- Seats two syringes, barrels 6 to 30 mm, at y ±18, and anchors the drive screw below them.
- Datum: screw axis at the face towards the pusher; x into the block, z up.
- Flanges press on x 0: 385 N in total, up to z 32.
- Flat sprung plates press the barrels from above, on 6 mm posts that slide and turn at x 15, y ±36.5; O-rings 6 x 1.5 seal them.
- Thrust bearing 19 x 6 at x 5, up to 500 N; cap 36 x 19 x 3, M3 at y ±13.5.
- Pulley 24 mm, x 15.5 to 31.5, slides 12 mm further to come out downwards with its belt.
- Rods 6 mm, y ±31, 10 deep.
- Retainer tabs 12 x 2.5 lie flush at y ±45, z 10, reach x 24; M4 locks at x 8.
- Deck z -11: M4 at x 19 and 43, y ±22. Spills must stay out.
- 800 a year; keep light.

Everything that fixes the syringes to the screw meets here, so it is one milled block of 6061-T6, 50 x 90 x 32 mm, anodised.

The V seats are 120° and 6 mm deep. A 6 mm barrel then stands 0.46 mm proud, where a flat plate still reaches it, and a 30 mm barrel still rests on the flanks.

The bearing stands 0.15 mm proud of its recess, so the cap clamps the outer ring. The cap and its screws stay below the face.

A pocket of 31 x 29 mm from below takes the pulley and lets it slide off. Its roof is 1.75 mm thick at the thinnest place, beside the Vs.

Side recesses 2.75 mm deep guide the tabs, with relief for their bends. In the foot, a groove 0.7 mm deep takes a 1 mm foam gasket round pocket and posts; the metal still stands on the deck. Two spare M4 threads are in the top.

The model, in CadQuery:

```python
"""Syringe block."""

from math import radians, tan
import cadquery as cq

PITCH = {3: 0.5, 4: 0.7, 5: 0.8, 6: 1, 8: 1}
DECK_Z = 90
AXIS_Z = 101
BLOCK_W, BLOCK_R, BLOCK_FOOT = 90, 3, DECK_Z - AXIS_Z
SEAT_L = 50
SEAT_TOP = 21
ROD_D, ROD_Y, ROD_IN, ROD_SEAT = 6, 31, 10, 10.5
SEAT_SCREWS = [(x, y) for x in (19, 43) for y in (-22, 22)]
BEARING_D = 19
BEARING_W = 6
RING_HOLE = 14
CAP_SEAT = (36.5, 19.5)
CAP_SCREWS = 27
BEARING_X, CAP_NIP = 5, 0.15  # the outer ring stands proud of the recess, so that the cap clamps it
CAP_RECESS = BEARING_X + CAP_NIP
POCKET, POCKET_X, POCKET_TOP = (31, 29, 5.5), 30, 15  # its wall stands 1 clear of the pulley's hub
GASKET = (39, 85.5, 3)
GASKET_X = 28.2
GASKET_GROOVE = (2.5, 0.7)
PLATE_T = 2.5
SYRINGE_Y, V_ANGLE, V_DEPTH = 18, 120, 6
POST_X, POST_Y, POST_D = 15, 36.5, 6
POST_SEAL = (8.5, 2)
SPARE_X, SPARE_Y = 29, 35
TAB_Z = 10
TAB_H = 12
TAB_R = 3.5
LOCK_X = 8
RECESS, BEND_RELIEF = (52, TAB_H + 0.4), (4 * PLATE_T, TAB_H + 4)  # about the block's left edge
RECESS_DEPTH = PLATE_T + 0.25  # the tabs slide freely, and spring in under the knobs
BLOCK_TAP, SPARE_TAP, LOCK_TAP, CAP_TAP = 12, 8, 8.5, 6  # thread depths
SIDES = (-1, 1)


def drill(body, places, normal, d, depth):
    """Holes that go in from a face with this outward normal."""
    for p in places:
        plane = cq.Plane(origin=p, normal=normal)
        body = body.cut(cq.Workplane(plane).circle(d / 2).extrude(-depth))
    return body


def tap(body, places, normal, d, depth):
    body = drill(body, places, normal, d, depth)
    return drill(body, places, normal, d - PITCH[d], depth + 3 * PITCH[d])


def ream(body, places, normal, d, depth):
    body = drill(body, places, normal, d, depth)
    return drill(body, places, normal, d - 0.2, depth + 1)


def rounded_rect(length, width, r):
    return cq.Sketch().rect(length, width).vertices().fillet(r)


def block(x, length, width, foot, top):
    """A bar across the screw, with rounded top corners."""
    return (
        cq.Workplane("XY", origin=(x, 0, foot))
        .box(length, width, top - foot, centered=(True, True, False))
        .edges("|X and >Z")
        .fillet(BLOCK_R)
    )


def rod_seats(body, way):
    """Reamed seats of both rods in the face at x = 0, each with a set screw from below."""
    body = ream(body, [(0, s * ROD_Y, 0) for s in SIDES], (-way, 0, 0), ROD_D, ROD_SEAT)
    screws = [(way * ROD_IN / 2, s * ROD_Y, BLOCK_FOOT) for s in SIDES]
    return drill(body, screws, (0, 0, -1), 3, -BLOCK_FOOT)


def gasket_band(width, depth):
    length, span, r = GASKET
    foot = cq.Workplane("XY", origin=(GASKET_X, 0, BLOCK_FOOT))
    outer = foot.placeSketch(rounded_rect(length + width, span + width, r + width / 2)).extrude(depth)
    inner = foot.placeSketch(rounded_rect(length - width, span - width, r - width / 2)).extrude(depth)
    return outer.cut(inner)


half_v, groove = V_DEPTH * tan(radians(V_ANGLE / 2)), gasket_band(*GASKET_GROOVE)
part = block(SEAT_L / 2, SEAT_L, BLOCK_W, BLOCK_FOOT, SEAT_TOP)

for s in SIDES:  # V seats for barrels of 6 to 30
    part = part.cut(
        cq.Workplane("YZ", origin=(0, s * SYRINGE_Y, SEAT_TOP))
        .polyline([(-half_v, 0), (0, -V_DEPTH), (half_v, 0)])
        .close()
        .extrude(SEAT_L)
    )

for s in SIDES:  # recesses that guide the retainer's tabs, relieved for its bends
    edge = (0, s * BLOCK_W / 2, TAB_Z)
    part = part.cut(
        cq.Workplane("XZ", origin=edge)
        .placeSketch(rounded_rect(*RECESS, TAB_R))
        .extrude(s * RECESS_DEPTH)
    )
    part = part.cut(
        cq.Workplane("YZ", origin=edge)
        .placeSketch(rounded_rect(*BEND_RELIEF, 2.2))
        .extrude(PLATE_T)
    )
    part = tap(part, [(LOCK_X, s * (BLOCK_W / 2 - RECESS_DEPTH), TAB_Z)], (0, s, 0), 4, LOCK_TAP)

posts = [(POST_X, s * POST_Y, BLOCK_FOOT) for s in SIDES]
part = drill(part, posts, (0, 0, -1), POST_D, SEAT_TOP - BLOCK_FOOT)
part = drill(part, posts, (0, 0, -1), *POST_SEAL)  # the deck shuts the O-rings in
part = tap(part, [(SPARE_X, s * SPARE_Y, SEAT_TOP) for s in SIDES], (0, 0, 1), 4, SPARE_TAP)

# room for the pulley
part = part.cut(
    cq.Workplane("XY", origin=(POCKET_X, 0, BLOCK_FOOT))
    .placeSketch(rounded_rect(*POCKET))
    .extrude(POCKET_TOP - BLOCK_FOOT)
)
part = part.cut(groove)
part = tap(part, [(x, y, BLOCK_FOOT) for x, y in SEAT_SCREWS], (0, 0, -1), 4, BLOCK_TAP)

# thrust bearing and its cap
part = part.cut(cq.Workplane("YZ").slot2D(*CAP_SEAT).extrude(CAP_RECESS))
part = drill(part, [(BEARING_X, 0, 0)], (-1, 0, 0), BEARING_D, BEARING_W)
part = drill(part, [(CAP_RECESS, 0, 0)], (-1, 0, 0), RING_HOLE, POCKET_X - POCKET[0] / 2)
part = tap(part, [(CAP_RECESS, s * CAP_SCREWS / 2, 0) for s in SIDES], (-1, 0, 0), 3, CAP_TAP)
part = rod_seats(part, 1)

result = part
```
